- Job: close the cable opening at the rear of a robot's base, and carry its sockets, encoder battery and battery board.
- Datum: centre of the base's flat flange, 85 mm above the floor; x sideways, z up.
- Base: flange 180 wide × 146 high; opening 130 × 96; M6 threads at x ±80, z ±38; 1 mm gasket.
- Two bulkhead connectors on the rear, each with a 43 × 114 flange, a 35 × 87 opening and M4 screws at ±16, ±51.5 from its centre. Each reaches 18 inside; its levers need 57 × 128.
- Two hatches, 88 × 130, centred at x ±108 on the rear, with M4 screws at ±34, ±57 from their centres. The battery (27 deep) and the board on them pass through openings of 70 × 96.
- One M16 × 1.5 air union in a side wall, for an 8 mm hose.
- Coolant spray, IP56.
- 300 a year.

The box needs flat sealing faces on two sides, many threads and a hollow inside. A sand casting in A356 gives all three with one core, and 300 a year doesn't pay for a metal mould.

The rear is 304 × 130, just enough for two hatches with the connectors between them. The connectors stand 66 apart, which leaves 9 mm between their levers. The underside ends 20 mm above the floor.

Side walls are about 5 thick. The rear wall is 12, so that the M4 holes end blind and let no water in. The front is 9 thick at a raised pad of 180 × 116, and only that pad is milled for the base gasket. The four base screws lie behind the hatch openings and are driven through them.

The air union sits 42 from the rear face, in a boss that runs 11 deep, since the bare wall is too thin for its thread. The outside has 1.5° of draft. Depth is 63, which leaves the leads room to turn.

The model, in CadQuery:

```python
"""Connector box. The origin is the middle of its milled rear face, 64 behind the base's flange (63 of box and 1 of gasket); x runs sideways, y up and z toward the base."""

import math
import cadquery as cq


def corners(w, h):
    return [(sx * w / 2, sy * h / 2) for sx, sy in ((1, 1), (-1, 1), (-1, -1), (1, -1))]


def rise(run, angle):
    """What a drafted wall gains over a run."""
    return abs(run) * math.tan(math.radians(angle))


STOCK, DRAFT = 3, 1.5  # machining stock and draft of the castings
PITCH = {4: 0.7}
CLEAR = {6: 6.6}
NECK_H = 116
NECK_FLANGE = (180, 146, 18)
BOX_W = 304
BOX_H = 130
BOX_L = 63
BOX_R = 6
BOX_WALL = 5
BOX_BACK = 12
BOX_FRONT = 9
BOX_FACE, BOX_WINDOW, BOX_SCREWS = (NECK_FLANGE[0], NECK_H), (130, 96), corners(160, 76)  # toward the base
HATCH = (88, BOX_H)
HATCH_WINDOW = (70, 96)
HATCH_SCREWS = corners(68, 114)
HATCH_AT = [(side * (BOX_W - HATCH[0]) / 2, 0) for side in (1, -1)]
HAN_AT = [(33, 0), (-33, 0)]
HAN_HOLES = corners(32, 103)
HAN_WINDOW = (35, 87)
AIR_DEEP = 42
AIR_UNION = (16, 19, 14, 18)  # thread M16 x 1.5, across flats, the collets' sleeves, length inside
BOX_AIR = cq.Plane(
    origin=(BOX_W / 2 - rise(AIR_DEEP + STOCK, DRAFT), 0, AIR_DEEP),
    xDir=(0, 1, 0),
    normal=(math.cos(math.radians(DRAFT)), 0, math.sin(math.radians(DRAFT))),
)
POINT_ANGLE = 140


def drafted(w, h, radius, start, end, taper):
    """A rounded rectangle drawn up from its start, and narrowing as it goes."""
    sketch = cq.Sketch().rect(w, h).vertices().fillet(radius)
    return cq.Workplane("XY", origin=(0, 0, start)).placeSketch(sketch).extrude(end - start, taper=taper)


def slab(w, h, radius, start, end, centre=(0, 0)):
    return (
        cq.Workplane("XY", origin=(centre[0], centre[1], start))
        .rect(w, h)
        .extrude(end - start)
        .edges("|Z")
        .fillet(radius)
    )


def tapped(points, d, depth):
    """Tapped blind holes in the rear face, with the drill's point beyond the thread."""
    r = round(d - PITCH[d] + 0.001, 1) / 2
    drill = depth + 2 * PITCH[d]
    point = r / math.tan(math.radians(POINT_ANGLE / 2))
    hole = (
        cq.Workplane("XZ")
        .polyline([(0, 0), (d / 2, 0), (d / 2, depth), (r, depth), (r, drill), (0, drill + point)])
        .close()
        .revolve(360, (0, 0), (0, 1))
        .val()
    )
    return cq.Workplane("XY").pushPoints(points).eachpoint(lambda at: hole.moved(at))


def box_room():
    room = (
        drafted(BOX_W - 2 * BOX_WALL - 1, BOX_H - 2 * BOX_WALL - 1, BOX_R, BOX_BACK, BOX_L - BOX_FRONT, DRAFT)
        .faces("<Z or >Z")
        .edges()
        .fillet(3)
    )
    room = room.union(slab(*BOX_WINDOW, 14, BOX_L - BOX_FRONT - 1, BOX_L + STOCK))
    for size, radius, centres in ((HATCH_WINDOW, 6, HATCH_AT), (HAN_WINDOW, 4, HAN_AT)):
        for centre in centres:
            room = room.union(slab(*size, radius, -STOCK, BOX_BACK + 1, centre))
    # boss of the air inlet
    r = (AIR_UNION[0] + 12) / 2
    boss = cq.Solid.makeCone(r + rise(11, 2 * DRAFT), r, 11, BOX_AIR.origin, BOX_AIR.zDir * -1)
    return room.cut(cq.Workplane(obj=boss))


def box_casting():
    top = BOX_L - STOCK
    body = drafted(BOX_W, BOX_H, BOX_R, -STOCK, top, DRAFT).faces(">Z").edges().fillet(3)
    # the pad toward the base has its nominal size at the unmilled face, and is wider at its root
    w, h = BOX_FACE
    wider = rise(2 * STOCK + 1, 2 * DRAFT)
    body = body.union(drafted(w + 2 * wider, h + 2 * wider, 14 + wider, top - 1, BOX_L, 2 * DRAFT))
    root = cq.selectors.BoxSelector(
        (-w / 2 - 1, -h / 2 - 1, top - 0.1), (w / 2 + 1, h / 2 + 1, top + 0.1), boundingbox=True
    )
    return body.edges(root).fillet(2).cut(box_room())


result = box_casting()

# gasket face
result = result.cut(
    cq.Workplane("XY").rect(BOX_W + 12, BOX_H + 12).extrude(-STOCK - 1)
)

# air inlet
result = result.cut(
    cq.Workplane(BOX_AIR).workplane(offset=1).circle(AIR_UNION[0] / 2).extrude(-17)
)

# hatch screws
result = result.cut(tapped([(x + u, v) for x, _ in HATCH_AT for u, v in HATCH_SCREWS], 4, 8.5))

# connector screws
result = result.cut(tapped([(x + u, v) for x, _ in HAN_AT for u, v in HAN_HOLES], 4, 7.5))

# box screws
result = result.cut(
    cq.Workplane("XY", origin=(0, 0, BOX_L))
    .pushPoints(BOX_SCREWS)
    .circle(CLEAR[6] / 2)
    .extrude(-BOX_FRONT - 1)
)
```
